In each pole of a DC breaker, a stationary conductor takes current from the trip coil to a contact tip. When the contacts part, it must also lead the arc away, into a stack of steel plates.

Origin: centre of the tip's brazed face. X points away from the moving contact, Y to the front.
- Tip: 4 x 4 mm, brazed on.
- Coil: a 2.8 mm wire ends squarely at X 5.2, Y 4.3, 5.0 mm to one side of the middle, and is welded there.
- Plate stack: X 7.3 to 22.8, its front plate's face at Y 0.1. The arc must reach the space in front of that plate, starting behind the tip.
- A housing wall stands at X 26.9.
- Ceramic walls stand 8.2 mm apart beside the tip, up to Y 2.0.
- 50 A continuously; contact force about 5 N.
- Yearly need: 1,000,000.

One strip can be terminal, contact and arc runner, which saves two joints in the current path. I stamp and bend it from ETP copper 1.21 mm thick and 8 mm wide. That fills the room between the ceramic walls and gives 9.7 mm² for 50 A.

From the coil the strip runs across to the tip's line, then turns to the rear past the tip. About 4 mm behind the tip's centre it hooks back, slants forward and runs along the front of the plate stack. The arc thus finds a continuous copper path from the tip to the stack's far end.

The coil's wire ends 5 mm off the middle, beyond the strip's edge at 4 mm. A pad 3.4 mm long therefore widens the strip by 2.4 mm there, and the whole wire end lands on copper.

All bends have a 1 mm inside radius and parallel axes, so a multi-slide tool can form them after blanking.

The part in FreeCAD (millimetres):

```python
"""Fixed contact. Carries the tip, and hooks back as the front arc runner.

The centre of the tip's brazed face lies at X -1.805, Y 21.5, Z 0 here.
"""

import math

import FreeCAD as App
import Part
from FreeCAD import Vector

STRIP_T = 1.21
STRIP_W, BEND_R = 8, 1
COIL_Y = 32.5
COIL_WIRE = 2.8
COIL_PITCH = 3.2
COIL_LEG = 6.7
YOKE_X = 1.8
FIXED_X = -1.2
WING = 2.4
FIXED_WING = 3.4
COIL_X = YOKE_X + COIL_PITCH / 2
RUNNER_Y = (3.55, 23.1)
RUNNER_END = 22.6
FIXED_PAD_X, FIXED_PAD_Y = COIL_X + COIL_WIRE / 2, COIL_Y - COIL_LEG - STRIP_T / 2
FIXED_CONTACT = [(RUNNER_END, RUNNER_Y[1]), (4.8, RUNNER_Y[1]), (FIXED_X, 14.2), (FIXED_X, FIXED_PAD_Y), (FIXED_PAD_X, FIXED_PAD_Y)]


def strip_side(points, offset, radius):
    """One side of a bent strip, offset to the left of its middle line."""
    up = Vector(0, 0, 1)
    ways = [(q - p).normalize() for p, q in zip(points, points[1:])]
    first = last = points[0] + up.cross(ways[0]) * offset
    edges = []
    for corner, a, b in zip(points[1:], ways, ways[1:]):
        half = a.getAngle(b) / 2
        setback = radius * math.tan(half)
        inward = (b - a).normalize()
        centre = corner + inward * (radius / math.cos(half))
        r = radius - offset if a.cross(b).z > 0 else radius + offset
        start = corner - a * setback + up.cross(a) * offset
        end = corner + b * setback + up.cross(b) * offset
        edges.append(Part.LineSegment(last, start).toShape())
        edges.append(Part.Arc(start, centre - inward * r, end).toShape())
        last = end
    end = points[-1] + up.cross(ways[-1]) * offset
    edges.append(Part.LineSegment(last, end).toShape())
    return edges, first, end


def strip(path, t=STRIP_T, width=STRIP_W, radius=BEND_R):
    """A strip bent along its middle line, its width along Z."""
    points = [Vector(px, py, -width / 2) for px, py in path]
    left, left_start, left_end = strip_side(points, t / 2, radius + t / 2)
    right, right_start, right_end = strip_side(points, -t / 2, radius + t / 2)
    far_end = Part.LineSegment(left_end, right_end).toShape()
    near_end = Part.LineSegment(right_start, left_start).toShape()
    outline = Part.Wire(left + [far_end] + right[::-1] + [near_end])
    return Part.Face(outline).extrude(Vector(0, 0, width))


x, y = FIXED_CONTACT[-1]
wing = Part.makeBox(FIXED_WING, STRIP_T, WING, Vector(x - FIXED_WING, y - STRIP_T / 2, STRIP_W / 2))

result = strip(FIXED_CONTACT).fuse(wing).removeSplitter()
Part.show(result)
```
